A wheeled laboratory machine of up to 200 kg needs an upright at each of its four castors, 200 a year in all. Each upright stands centred on a flat steel pad, which is the datum. Two horizontal steel rails, 25 mm square, are welded to one of its side faces with their centres 307.5 and 547.5 mm above the pad, and the upper rail carries a deck whose underside is at 560 mm; the upright may not stand higher than that. Four M6 screw ends rise 1 mm out of the pad at the corners of a 48 mm square round the upright's centre. On uneven floors two uprights may carry the whole weight, 1 kN each, brought in through the upper rail. The machine stands indoors.

The load is small, so joining the neighbours simply matters more than strength. I take 25 mm square tube with a 2 mm wall: it is as wide as the rails, so their ends cover its face, and it stays 14.5 mm clear of the screw threads, which leaves room for a weld round the foot.

The length is 560 mm, flush with the deck's underside. The rail brings its 1 kN in at the face, 12.5 mm off centre. That adds about 10 MPa of bending to 1000 / 177 = 5.6 MPa of compression, far below the yield of S235. Buckling needs about 100 kN.

Mild steel welds readily to pad and rails. The piece is sawn square at both ends and has no holes. It is powder coated with the finished frame.

CAD program (CadQuery, mm):

```python
"""Frame leg."""

import cadquery as cq

HEAVY_SHEET = 2
CABINET_TOP = 680
CASTOR_H = 100
FLOOR_TOP = CASTOR_H + HEAVY_SHEET
DECK_T = 10
DECK_Z = CABINET_TOP - HEAVY_SHEET - DECK_T
CASTOR_PAD_T = 6
LEG, LEG_WALL, LEG_R, LEG_Z = 25, 2, 3, FLOOR_TOP + CASTOR_PAD_T  # a frame of square tube carries the deck on the castors
LEG_L = DECK_Z - LEG_Z


def pad(length, width, r, height):
    return (
        cq.Workplane("XY")
        .rect(length, width)
        .extrude(height)
        .edges("|Z")
        .fillet(r)
    )


def square_tube(side, wall, r, height):
    bore = side - 2 * wall
    return pad(side, side, r, height).cut(pad(bore, bore, r - wall, height))


result = square_tube(LEG, LEG_WALL, LEG_R, LEG_L)
```
